Design the fixed base of a drone's rotor motor, 1,800 a year. Heights run from its underside, radii from the shaft.

- Below: a flat roof with a 27.9 mm spigot, 3 high, and four M4 screws at radius 19.5, 90 degrees apart, the nearest 45 degrees to either side of the leads.
- Bearings: two of 12 x 28 x 8, at 3 to 11 and 23 to 31, with a loose spacer between. Thrust, 275 N upward, arrives at the upper outer ring.
- Stator: bore 46, from 15 to 31; it reacts 12 N m. Its windings reach down to 12 at radii 29.5 to 44.5.
- Rotating bell: 110 across, lower edge at 12. Its 16 mm nose comes down to 31; its roof is at 35.
- Three leads pass in a 24 x 8 mm rubber plug, 31 from the shaft toward -x, its length across the radius.
- A capacitor housing stands at radius 57, on the leads' side.

The bell draws cooling air up past the windings. Spray is in the air.

Bearings and stator must share one axis, so the base is turned from 6061-T6, and only vents, lead slot and screw holes are milled.

A single 27.98 mm bore holds both bearings and ends at height 31 under a lip of 24 mm bore. The lip takes the thrust and clears the bell's nose; from below, the roof's spigot closes the bore. Outside, the hub is 45.95 mm with a 52 mm shoulder at 15. Bonded over 16 mm, the stator's 12 N m puts only 12,000/(23 x 2,310) = 0.23 MPa on the glue.

The disc is 110 mm across to match the bell, and its top at 11 leaves 1 mm under it. Its underside is a cone from 80 mm out to a 2 mm rim, which saves weight. Twenty slanting slots, 7 mm wide, let air in under the windings. The M4 threads are blind, so no spray gets in along them.

The model, in build123d:

```python
"""Motor base."""

import math
from build123d import *

def sin(angle):
    return math.sin(math.radians(angle))


def cos(angle):
    return math.cos(math.radians(angle))


def tan(angle):
    return math.tan(math.radians(angle))


def polar(radius, angle):
    return radius * cos(angle), radius * sin(angle)


PITCH = {3: 0.5, 4: 0.7, 5: 0.8, 6: 1.0}
LEAD_IN = 0.5
PHASE_X = -31
PHASE_SLOT = (24, 8)
MOTOR_D, BASE_FOOT_D, BASE_CONE_H, BASE_H = 110, 80, 9, 11
VENTS, VENT_W, VENT_FROM, VENT_TO = 20, 7, (41, 0), polar(49, 6)
BASE_SCREWS = [polar(19.5, 45 + 90 * k) for k in range(4)]
STATOR_BORE = 46
STATOR_Z = 15
BEARING_D = 28
BEARING_W = 8
BEARING_Z, LIP_D, HUB_TOP = (3, 23), 24, 34
SEAT_D = BEARING_D - 0.02


def along(at, way):
    return Plane(at, z_dir=way)


def peg(at, way, d, length, mode=Mode.ADD):
    add(Solid.make_cylinder(d / 2, length, along(at, way)), mode=mode)


def hole(at, way, d, depth):
    peg(at, way, d, depth, Mode.SUBTRACT)


def blind_thread(at, way, m, depth):
    """A tapped hole with three pitches of its pilot hole and the drill's point below it."""
    pilot, deep = m - PITCH[m], depth + 3 * PITCH[m]
    hole(at, way, m, depth)
    hole(at, way, pilot, deep)
    add(Solid.make_cone(pilot / 2, 0, pilot / 2 / tan(70), along(Vector(at) + Vector(way) * deep, way)), mode=Mode.SUBTRACT)


def half_section(points, axis="Z"):
    """The face to revolve, from (radius, place along the axis)."""
    return Face(Wire.make_polygon([(r, 0, h) if axis == "Z" else (h, r, 0) for r, h in points]))


def phase_slot(more=0.0):
    with BuildSketch() as outline:
        with Locations((PHASE_X, 0)):
            SlotOverall(*(size + more for size in PHASE_SLOT), rotation=90)
    return outline.sketch


BASE_SHOULDER_D = STATOR_BORE + 6
BASE_TOP_SIDE = [(STATOR_BORE / 2 - 1, HUB_TOP), ((STATOR_BORE - 0.05) / 2, HUB_TOP - 1), ((STATOR_BORE - 0.05) / 2, STATOR_Z),
                 (BASE_SHOULDER_D / 2, STATOR_Z), (BASE_SHOULDER_D / 2, BASE_H), (MOTOR_D / 2, BASE_H), (MOTOR_D / 2, BASE_CONE_H)]
BASE_INSIDE = [(SEAT_D / 2 + LEAD_IN, 0), (SEAT_D / 2, LEAD_IN), (SEAT_D / 2, BEARING_Z[1] + BEARING_W),
               (LIP_D / 2, BEARING_Z[1] + BEARING_W), (LIP_D / 2, HUB_TOP)]
BASE_THREAD = 8

with BuildPart() as base:
    revolve(half_section(BASE_TOP_SIDE + [(BASE_FOOT_D / 2, 0)] + BASE_INSIDE))
    with BuildSketch():
        with PolarLocations(0, VENTS):
            SlotCenterPoint(((VENT_FROM[0] + VENT_TO[0]) / 2, (VENT_FROM[1] + VENT_TO[1]) / 2), VENT_TO, VENT_W)
        add(phase_slot())
    extrude(amount=BASE_H, mode=Mode.SUBTRACT)
    for x, y in BASE_SCREWS:
        blind_thread((x, y, 0), (0, 0, 1), 4, BASE_THREAD)

result = base.part
```
